We need a seat for the rear bearing of a servo motor, inside a hub of die-cast aluminium, 58 outside. You may choose the hub's bore. Measured from the hub's mouth, the bearing (47 outside, 14 wide) lies from 1 to 15. Behind it a wave washer, 46.6 across, fills the space to the hub's floor at 17.2 and pushes with 90 N. The outer ring has to slide along the axis as the shaft grows, yet stay centred from cold to 100 °C. The bearing brings 1,040 N across. Quantity: 20,000 a year.

Aluminium outgrows the bearing by about 0.04 mm on 47 over 80 K, which would leave the ring loose, and a sliding ring wears it. A steel sleeve grows with the bearing, so the bore can be 47.01; it opens by only about 0.015 more, as the shrink fit eases.

It is C45, turned from tube and ground outside; the bore is finished in the hub, true to the bracket's spigot. The outside is 51.08 for a hub bored to 51. The 0.08 shrink fit loses about 0.043 at 100 °C and still grips. The wall is 2 mm, which leaves 3.5 mm of aluminium round it.

At 17.2 long it runs from the mouth to the floor, so it guides both the bearing and the washer. All four edges have 0.5 chamfers, to start the sleeve in the hub and the bearing in the sleeve.

CAD program (CadQuery, mm):

```python
"""Bearing sleeve."""

import cadquery as cq

FLANGE_L = 17
FRAME_L = 51
BRACKET_AT = FLANGE_L + FRAME_L
LEAD_IN = 0.5
REAR_BEARING, REAR_BEARING_AT = (20, 47, 14), 74
SLEEVE_D = 51
SLEEVE_SHRINK = 0.08
SLEEVE_PLAY = 0.01
WAVE_H = 2.2
BRACKET_HUB = REAR_BEARING_AT - BRACKET_AT - 1  # the hub's mouth
BRACKET_FLOOR = BRACKET_HUB + 1 + REAR_BEARING[2] + WAVE_H  # the wave washer's seat
SLEEVE_L = BRACKET_FLOOR - BRACKET_HUB


def flat_ring(bore, outside, thick):
    return cq.Workplane("XY").circle(outside / 2).circle(bore / 2).extrude(thick)


sleeve = (
    flat_ring(REAR_BEARING[1] + SLEEVE_PLAY, SLEEVE_D + SLEEVE_SHRINK, SLEEVE_L)
    .edges("%CIRCLE")
    .chamfer(LEAD_IN)
)

result = sleeve
```
